A folding drone arm turns on an 8 mm steel pin. The pin runs through two aluminium ears whose inner faces are 35 mm apart. Springs under the pin's nut squeeze the stack with 3,900 N to give the joint its friction, and without support the ears would bend toward each other. Design the piece that stands between them round the pin.

Each ear holds a bush, 10 mm outside, which sticks out 3 mm from the ear's inner face. The pin must not rub on your piece. The ears' ends are 16 mm across at the pin, and cables swing past, so stay inside that. Outdoor use, 200 a year.

This is a short column: 3,900 N has to go from ear to ear without crushing the ends. A tube 14 mm outside and 35 mm long does it, and stays 1 mm inside the ears all round.

Each end is bored 10.1 mm for a depth of 3 mm. The bushes stop in these seats and centre the spacer, so it needs no other fixing. The seats also make the ends the weakest place. After the 0.5 mm chamfers each end face keeps about 36 mm², which gives 108 MPa; 6061-T6 yields at 240.

Between the seats the bore is 9 mm, half a millimetre clear of the pin on each side. The piece is cut from tube, each end is faced and bored on the lathe, and it is anodised.

The part in build123d (millimetres):

```python
"""Pivot spacer."""

from functools import cache
from build123d import *

LEAD_IN = 0.5
SLEEVE_H = 76
EAR_T = 6.5
LUG_T = 13
FRICTION_T = 1
POST_BORE, POST_D, POST_SEAT_D, POST_SEAT = 9, 14, 10.1, 3  # the bushes stop in its ends, and centre it
LUG_Z = SLEEVE_H / 2 - LUG_T
EAR_Z = LUG_Z - FRICTION_T


def revolved(points):
    """A half section of (radius, z), ready to revolve."""
    with BuildSketch(Plane.XZ) as section:
        Polygon(*points, align=None)
    return section.sketch


def post_profile():
    end, bore, seat, outside, c = EAR_Z - EAR_T, POST_BORE / 2, POST_SEAT_D / 2, POST_D / 2, LEAD_IN
    half = [(outside, end - c), (outside - c, end), (seat + c, end), (seat, end - c), (seat, end - POST_SEAT), (bore, end - POST_SEAT)]
    return half + [(r, -z) for r, z in reversed(half)]


@cache
def make_pivot_spacer():
    with BuildPart() as spacer:
        revolve(revolved(post_profile()), Axis.Z)
    return spacer.part


result = make_pivot_spacer()
```
